In the plunger of a French press, this plate lies on a cupped wire screen, 0.25 mm thick and 92.6 mm across, and carries the ring spring that presses the screen's edge on the glass. From the screen's upper face, the spring's centre line is at 3.7 mm height and 42.65 mm radius; it has 70 turns, 6.8 mm across, of 0.6 mm wire, needs a stop for the inner side of its turns at 39.9 mm radius, and is squeezed inward by 0.8 mm in the 91 ±0.5 mm bore. A 9 mm collar on a 5 mm rod pushes on the middle with 40 N, and a spoked plate clamps from below with a hub that rises at 20° from 16.5 mm radius. Hot coffee must pass through it; 200,000 a year.

It is a pressing in 304 sheet, 0.61 mm thick. The middle rises as a cone, 4 mm high at 20°, which nests on the hub below and carries the push outward where a flat disc would dish. Thirty holes of 4.3 mm, in rings of 12 and 18, pass the coffee through 436 mm².

The spring is wound through 70 slots in the rim, each 2.2 x 2.6 mm, with webs about 1.3 mm wide. Their outer edges lie at 39.9 mm radius and hold the turns with preload. All holes are punched in one stroke along the axis, so the rim slopes at only 34°.

The rim's edge is rolled over as a bead inside the turns, 87.7 mm across. That clears the smallest bore by 1.4 mm a side. Its lip comes 1.5 mm below the spring's middle and backs the turns once they give 0.35 mm more than the nominal squeeze, which also keeps the filter centred.

CAD program (CadQuery, mm):

```python
"""Spring plate."""

from math import radians, sqrt, tan
import cadquery as cq

GLASS_D = 95
GLASS_WALL = 2
BORE_R = GLASS_D / 2 - GLASS_WALL
PLATE_T = 0.61
PLATE_FLOOR_R, PLATE_STEP, RIM_SLOPE = 32.5, 0.8, 34
RIM_HOLE, RIM_HOLE_L = 2.2, 2.6  # round the rim and across it; they are pierced along the axis
PLATE_HOLE, PLATE_RINGS = 4.3, [(22, 12), (28.5, 18)]  # radius and count of each ring of holes
HUB_R, HUB_H, HUB_SLOPE = 16.5, 4, 20  # both plates nest as cones, which carry the push out from the rod
TURNS, COIL_D = 70, 6.8
WIRE = 0.6
MESH_T = 0.25
PRELOAD = 0.8  # coil and mesh are drawn as they stand out of the glass: the bore squeezes them by this much a side
LIP_DROP, LIP_PLAY = 1.5, 0.35  # the bead's lip ends under the coil's middle, and backs the turns when they give so much more
MESH_R = BORE_R + PRELOAD
RING_R, COIL_Z, LOOP_R = MESH_R - MESH_T - COIL_D / 2, COIL_D / 2 + 0.3, COIL_D / 2 - WIRE  # middle of the turns, and their inside
LIP_R = RING_R - PRELOAD - LIP_PLAY + sqrt(LOOP_R ** 2 - LIP_DROP ** 2)
STOP_R = RING_R - LOOP_R + 0.05  # out of the glass, each turn stops here, on the outer edge of its hole
ROD_HOLE = 5.3


def sheet_section(line, radii, thickness):
    """Section of a pressing: the line is its underside, drawn from the axis outward."""
    points = [cq.Vector(*p) for p in line]

    def normal(direction):
        d = direction.normalized()
        return cq.Vector(-d.y, d.x)

    under, over = [], []  # start, middle and end of each bend
    for a, b, c, r in zip(points, points[1:], points[2:], radii):
        before, after = (b - a).normalized(), (c - b).normalized()
        turn = before.cross(after).z
        centre = b + (after - before) * (r / abs(turn))
        reach = r if turn > 0 else -r
        normals = [normal(d) for d in (before, before + after, after)]
        under.append([(centre - n * reach).toTuple()[:2] for n in normals])
        over.append([(centre - n * (reach - thickness)).toTuple()[:2] for n in normals])

    first = points[0] + normal(points[1] - points[0]) * thickness
    last = points[-1] + normal(points[-1] - points[-2]) * thickness
    section = cq.Workplane("XZ").moveTo(*line[0])
    for start, middle, end in under:
        section = section.lineTo(*start).threePointArc(middle, end)
    section = section.lineTo(*line[-1]).lineTo(last.x, last.y)
    for start, middle, end in reversed(over):
        section = section.lineTo(*end).threePointArc(middle, start)
    return section.lineTo(first.x, first.y).close()


def hub(under=0, high=HUB_H):
    """Corners of the cone that nests so far under the spring plate's."""
    foot = HUB_R - under * tan(radians(HUB_SLOPE / 2))
    return (foot - high / tan(radians(HUB_SLOPE)), high), (foot, 0)


def plate_line():
    """Underside of the spring plate: hub, floor, step, and a rim that rises into the coil and is rolled over as a bead."""
    slope, lip = tan(radians(RIM_SLOPE)), LIP_R - PLATE_T
    foot = STOP_R - (COIL_Z - PLATE_T / 2 - PLATE_STEP) / slope
    return [(0, HUB_H), *hub(), (PLATE_FLOOR_R, 0), (PLATE_FLOOR_R + PLATE_STEP / slope, PLATE_STEP), (foot, PLATE_STEP),
            (lip, PLATE_STEP + (lip - foot) * slope), (lip, COIL_Z - LIP_DROP)]


plate = sheet_section(plate_line(), [3 * PLATE_T] * 5 + [2 * PLATE_T], PLATE_T).revolve(360, (0, 0), (0, 1))
plate = plate.cut(cq.Workplane("XY").circle(ROD_HOLE / 2).extrude(COIL_D))
for r, n in PLATE_RINGS:
    plate = plate.cut(cq.Workplane("XY").polarArray(r, 0, 360, n).circle(PLATE_HOLE / 2).extrude(COIL_D))
plate = plate.cut(
    cq.Workplane("XY")
    .polarArray(STOP_R - RIM_HOLE_L / 2, 0, 360, TURNS)
    .slot2D(RIM_HOLE_L, RIM_HOLE)
    .extrude(COIL_D)
)

result = plate
```
